Upper frame plate of a small quadcopter, on which the battery pack latches. Datum: craft centre, z = 0 at the pack's seat, x along the pack.

- Arm tops at z = -3.5 on the diagonals, 34 to 42 mm out, 18 wide: two M3 screws each, 38 out and 12 apart, with a pocket 2.8 x 5.4 x 1.6 deep between them.
- Pack case: 70 x 34 mm, centred, standing on the plate.
- Pack floor: x -21 to 30, y ±15.9, down to z = -5.
- Latches: 10 wide, outer faces at x = ±32.9, 1.3 thick; barbs reach ±34.1 and catch at z = -3.7. Allow them 1.9 mm of inward travel.
- Guide blades 7 x 3 mm at (24.5, 14.4) and (-25.5, -13.8), with points at z = -22 and -13.
- Pack connectors pass down at (-25.5, 0), 8.1 x 15.6 mm, and (-26.2, 11.5), 9.9 x 4.5 mm; both float 0.3.
- Below: receiver up to z = -6.8; circuit board edge at x = 18.3.
- An 80 g box on the pack is held by a rubber band across it.
- Sun; 120 a year without tooling.

The latches set the rim: 3.5 mm thick, it leaves them 0.2 mm of play. Their openings end at x = ±33, so the barbs hook under by 1.1 mm. Inside the rim the plate thins to a 2 mm skin.

The pack's floor lies in a tub with 0.3 mm of play around and below it. The tub's own floor is 1 mm thick and ends at z = -6.3, 0.5 mm above the receiver. The blade at x = 24.5 runs in a sleeve that reaches down to z = -14.5, whose wall passes the circuit board's edge by 1.3 mm. The other has a short sleeve within the plate. The pack's openings have chamfered mouths to lead it in.

A window on each long side of the pack leaves a T-hook 9.8 mm wide on a 2.8 mm stem, at full thickness, for the rubber band.

ASA filament suits the sun and the tooling limit. The plate is printed on its top face, with supports in the open tub, and the screw holes are drilled.

CAD program (build123d, mm):

```python
"""Top plate. Here z = 0 is the rim's underside, on the arm tops; the pack's seat is at z = TOP_T.
SLEEVE_END and the heights in GUIDES count from the pack's seat."""

import math
from build123d import *

UP = (Align.CENTER, Align.CENTER, Align.MIN)
TOP_T = 3.5
ARM_ANGLES = (45, 135, 225, 315)
PLATE_HALF = 35
WAIST_HALF = 13
CORNER_R = 42.3  # centre to the chamfered corner
BOLT_R = 38
BOLT_PITCH = 12
BOLT_HOLE = 3.2
TRAY_HALF, TRAY_CORNER = 29.3, 33  # the recess inside the rim
KEY_L = 5
KEY_W = 2.4
KEY_H = 1.4
TOP_SKIN = 2
WINDOW_W, WINDOW_L, WINDOW_Y = 15.2, 10, 22.7
HOOK_W, HOOK_L, HOOK_Y, HOOK_STEM = 9.8, 4, 22.6, 2.8
BEAM_W = 9
XT_X = -25.5
XT_L = 15.6
XT_W = 8.1
CASE_W = 34
SIDE_T = 1
FLOOR_PLAY = 0.1
LATCH_X = 32.9
LATCH_T = 1.3
LATCH_W = 10
LATCH_TRAVEL = 1.9
CELL_L = 48
TAB_BOARD_T = 0.8
SOLDER_ROOM = 0.6
BELLY_TO = 30
BELLY_H = 5
BELLY_WALL = 0.8
BELLY_FLOOR = 1
PACK_PLAY, TUB_WALL, TUB_FLOOR, MOUTH_EDGE = 0.3, 1.2, 1, 0.5
GUIDE_L = 7
GUIDE_T = 3
GUIDE_PLAY = 0.2
SLEEVE_END = -14.5
FLOAT = 0.3
PH_X = -26.2
PH_Y = 11.5
PH_L = 9.9
PH_W = 4.5
BELLY_W = CASE_W - 2 * (SIDE_T + FLOOR_PLAY)
CELL_FROM, CELL_Z = BELLY_TO - BELLY_WALL - CELL_L, BELLY_FLOOR - BELLY_H
TAB_FACE = CELL_FROM - TAB_BOARD_T
BELLY_FROM = TAB_FACE - SOLDER_ROOM - BELLY_WALL
GUIDES = [(24.5, (BELLY_W - GUIDE_T) / 2, CELL_Z, -19), (XT_X, -13.8, 0, -10)]


def polar(r, angle):
    return r * math.cos(math.radians(angle)), r * math.sin(math.radians(angle))


def turned(x, y, angle):
    """The point (x, y) turned about the origin."""
    c, s = polar(1, angle)
    return x * c - y * s, x * s + y * c


BOLTS = [turned(BOLT_R, side * BOLT_PITCH / 2, a) for a in ARM_ANGLES for side in (1, -1)]


def plate_outline(blend):
    """A square with chamfered corners and a slight waist."""
    quarter = [(PLATE_HALF, WAIST_HALF), turned(CORNER_R, -BEAM_W, 45), turned(CORNER_R, BEAM_W, 45), (WAIST_HALF, PLATE_HALF)]
    with BuildSketch() as outline:
        Polygon(*[turned(x, y, a - 45) for a in ARM_ANGLES for x, y in quarter], align=None)
        if blend:
            fillet([v for v in outline.vertices() if math.hypot(v.X, v.Y) < CORNER_R - 2], blend)
    return outline.sketch


def tray_outline():
    with BuildSketch() as outline:
        Rectangle(2 * TRAY_HALF, 2 * TRAY_HALF)
        Rectangle(2 * TRAY_CORNER, 2 * TRAY_CORNER, rotation=45, mode=Mode.INTERSECT)
    return outline.sketch


def span(x0, x1, y0, y1, corner=0.0):
    """A rectangle between those lines."""
    with BuildSketch() as outline:
        with Locations(((x0 + x1) / 2, (y0 + y1) / 2)):
            Rectangle(abs(x1 - x0), abs(y1 - y0))
        if corner:
            fillet(outline.vertices(), corner)
    return outline.sketch


def frustum(lower, upper, height):
    with BuildPart() as piece:
        for z, size in ((0, lower), (height, upper)):
            with BuildSketch(Plane.XY.offset(z)):
                Rectangle(*size)
        loft()
    return piece.part


def belly_outline(grow):
    return span(BELLY_FROM - grow, BELLY_TO + grow, -BELLY_W / 2 - grow, BELLY_W / 2 + grow, BELLY_WALL + FLOOR_PLAY + grow)


seat, slot = TOP_T - BELLY_H - PACK_PLAY, (GUIDE_L + 2 * GUIDE_PLAY, GUIDE_T + 2 * GUIDE_PLAY)
latch_in, latch_out, latch_side = LATCH_X - LATCH_T - LATCH_TRAVEL, LATCH_X + FLOOR_PLAY, LATCH_W / 2 + PACK_PLAY
ways = [*[span(side * latch_in, side * latch_out, -latch_side, latch_side) for side in (1, -1)],  # latches, plug, balance socket and guide blades
        span(XT_X - XT_W / 2 - 2 * FLOAT, BELLY_FROM, -XT_L / 2 - 2 * FLOAT, PH_Y),
        span(PH_X - PH_L / 2 - 2 * FLOAT, BELLY_FROM, PH_Y - PH_W / 2 - 2 * FLOAT, PH_Y + PH_W / 2 + 2 * FLOAT),
        *[span(x - slot[0] / 2, x + slot[0] / 2, y - slot[1] / 2, y + slot[1] / 2) for x, y, *_ in GUIDES]]
openings = [(belly_outline(PACK_PLAY), TOP_T - seat), *[(outline, -SLEEVE_END) for outline in ways]]
with BuildPart() as plate:
    extrude(plate_outline(0), TOP_T)
    extrude(tray_outline(), TOP_T - TOP_SKIN, mode=Mode.SUBTRACT)
    with GridLocations(0, 2 * (WINDOW_Y - WINDOW_L / 2), 1, 2):  # the hooks and their roots keep the full thickness
        Box(WINDOW_W - 2, 2 * WINDOW_L - 2, TOP_T, align=UP)
    with BuildSketch():
        with PolarLocations(BOLT_R, 4, 45):
            Rectangle(KEY_W, KEY_L)
    extrude(amount=-KEY_H)
    chamfer(plate.edges().group_by(Axis.Z)[0], 0.4)
    with BuildSketch() as windows:  # each leaves a T-hook for a rubber band
        with Locations((0, WINDOW_Y)):
            Rectangle(WINDOW_W, WINDOW_L)
        with Locations((0, HOOK_Y)):
            Rectangle(HOOK_W, HOOK_L, mode=Mode.SUBTRACT)
        with Locations((0, HOOK_Y - WINDOW_L / 2)):
            Rectangle(HOOK_STEM, WINDOW_L, mode=Mode.SUBTRACT)
        fillet(windows.vertices(), 0.8)
        mirror(about=Plane.XZ)
    extrude(amount=TOP_T, mode=Mode.SUBTRACT)
    with BuildSketch(Plane.XY.offset(TOP_T)):  # the tub in which the pack's floor lies
        add(belly_outline(PACK_PLAY + TUB_WALL))
    extrude(amount=seat - TUB_FLOOR - TOP_T)
    for (x, y, *_), end in zip(GUIDES, (TOP_T + SLEEVE_END, 0)):  # sleeves for its guide blades
        with Locations((x, y, end)):
            Box(slot[0] + 2 * TUB_WALL, slot[1] + 2 * TUB_WALL, TOP_T - end, align=UP)
    for outline, depth in openings:  # each with a chamfered mouth
        extrude(Pos(Z=TOP_T) * outline, -depth, mode=Mode.SUBTRACT)
        extrude(Pos(Z=TOP_T - MOUTH_EDGE) * outline, MOUTH_EDGE, taper=-45, mode=Mode.SUBTRACT)
    with Locations((GUIDES[0][0], GUIDES[0][1] - GUIDE_PLAY, seat - TUB_FLOOR)):  # lead-in of the long sleeve
        add(frustum((slot[0] - 0.4, slot[1] - 0.8), (slot[0] + 1.6, slot[1] + 0.6), TUB_FLOOR), mode=Mode.SUBTRACT)
    with Locations(*BOLTS):
        Cylinder(BOLT_HOLE / 2, TOP_T, align=UP, mode=Mode.SUBTRACT)

result = plate.part
```
